Once a year somebody reaches into the oil tank of a hydraulic unit through a 120 mm round opening in its side, to wash the strainer and wipe the floor. Design the cover for that opening.

Everything is centred on the opening. Six M6 studs stand 20 mm out from the tank on a 142 mm circle, and locknuts 7 mm high go on them. A flat nitrile ring, 120 mm inside, 164 mm outside and 2 mm thick, lies between tank and cover and must be squeezed evenly to 1.7 mm.

The oil surface is 56 mm above the centre, so most of the joint is under oil all the time, at up to 65 °C. A level gauge begins 102 mm to one side. Volume is 400 a year.

What loads this cover is the gasket, not the oil. A head of 56 mm at the centre gives 870 × 9.81 × 0.056 = 480 Pa, about 5 N over the 120 mm opening. The nuts pull at six points 71 mm apart, and between them the cover must stay flat enough to keep the nitrile squeezed.

I therefore make it a flat disc of 5 mm S235, which is (5/3)³ = 4.6 times as stiff as 3 mm sheet. Laser cutting gives the outline and holes in one step with no tooling. The sealing face is left bare and the rest is powder coated.

The disc is 164 mm across, the same as the gasket, and clears the level gauge by 20 mm. Its six 6.6 mm holes leave 7.7 mm of metal to the rim and the same to the edge of the opening. On 20 mm studs, 5 mm of cover and 1.7 mm of gasket leave ample thread for the locknuts.

The part in CadQuery (millimetres):

```python
"""Hatch cover."""

import cadquery as cq

M6_CLEAR = 6.6
HATCH_CIRCLE = 142
HATCH_D = 164
HATCH_T = 5

cover = (
    cq.Workplane("XY")
    .circle(HATCH_D / 2)
    .extrude(HATCH_T)
    .faces(">Z")
    .workplane()
    .polarArray(HATCH_CIRCLE / 2, 0, 360, 6)
    .hole(M6_CLEAR)
)

result = cover
```
